A 0.9 kg battery is strapped on top of a quadcopter. It must not creep along the smooth plate under it, nor rest on screw heads that could wear through its thin sleeve.

Datum: middle of the aircraft, x left, y rearward, in mm.

- Battery underside: flat, 49 wide and 137 long; a 0.6 mm PVC sleeve over 3 mm of foam.
- Top plate: only 26.8 wide over most of the middle, with openings beyond y = 41.4 and y = −45.1.
- Button heads, 5.7 across and 1.65 high, at (±12, ±36).
- Two straps pull the battery down and pass outside the plate's edges.
- Batteries are changed many times a day, outdoors and in dust; the part stays on the aircraft.
- 1,000 a year.

Grip and a little height are all this part has to give, so it is a flat piece of self-adhesive EPDM rubber, die-cut. EPDM grips the sleeve and stands sun and weather.

At 3 mm thick, in solid rubber and not sponge, it holds the battery 1.35 mm above the 1.65 mm screw heads. Much of that goes once the straps are drawn. At about 50 N of tension in each, their four sides slant from the plate's edges out to the wider battery, 8 to 11 mm outward for 5 mm of height, so of their 200 N only about 95 N presses it down on the pad's 1,950 mm², or 0.05 MPa. Solid EPDM gives less than 0.1 mm, but soft foam can give a quarter of its 3 mm, or 0.75 mm, which leaves about 0.5 mm over the heads. A 2 mm pad would start with only 0.35 mm and let the sleeve down on the heads: it would be over 0.4 mm too thin. Over-tight straps are still to be avoided.

It is 26 mm wide, just inside the plate's edges, so the straps do not peel it. At 82 mm long it stops short of both openings. Beyond 32 mm from the middle it narrows to 16 mm, which leaves just over 1 mm round the heads. The 2 mm corner radii give a peeling edge less to start from.

CAD program (build123d, mm):

```python
"""Battery pad. Lifts the pack clear of the screw heads, which stand in its notches."""

import math
from build123d import *

MID_POST = (12, 36)
MAT_T, MAT_W, MAT_L, MAT_NOTCH = 3, 26, 82, 4  # anti-slip pad, of solid rubber


def outline(corners):
    """A face within corners (x, y) or (x, y, radius)."""
    points, runs = [Vector(*c[:2]) for c in corners], []
    for k, p in enumerate(points):
        radius = corners[k][2] if len(corners[k]) > 2 else 0
        a, b = (points[k - 1] - p).normalized(), (points[(k + 1) % len(points)] - p).normalized()
        half = math.radians(a.get_angle(b)) / 2
        leg = radius / math.tan(half)
        runs.append((p + a * leg, p + (a + b).normalized() * (radius / math.sin(half) - radius), p + b * leg) if leg > 1e-6 else (p,))
    edges = []
    for run, following in zip(runs, runs[1:] + runs[:1]):
        edges += [Edge.make_three_point_arc(*run)] if len(run) == 3 else []
        edges.append(Edge.make_line(run[-1], following[0]))
    face = Face(Wire(edges))
    return face if face.normal_at().Z > 0 else -face


def both_sides(half):
    """The corners of a +x half, and those of its mirror image."""
    return half + [(-x, *rest) for x, *rest in reversed(half) if x]


MAT_NOTCH_X, MAT_NOTCH_Y = MID_POST[0] - MAT_NOTCH, MID_POST[1] - MAT_NOTCH
MAT_CORNERS = both_sides([(MAT_NOTCH_X, -MAT_L / 2, 2), (MAT_NOTCH_X, -MAT_NOTCH_Y, 2), (MAT_W / 2, -MAT_NOTCH_Y, 2),
                          (MAT_W / 2, MAT_NOTCH_Y, 2), (MAT_NOTCH_X, MAT_NOTCH_Y, 2), (MAT_NOTCH_X, MAT_L / 2, 2)])
corners = MAT_CORNERS
thickness = MAT_T

with BuildPart() as piece:
    extrude(outline(corners), thickness)

result = piece.part
```
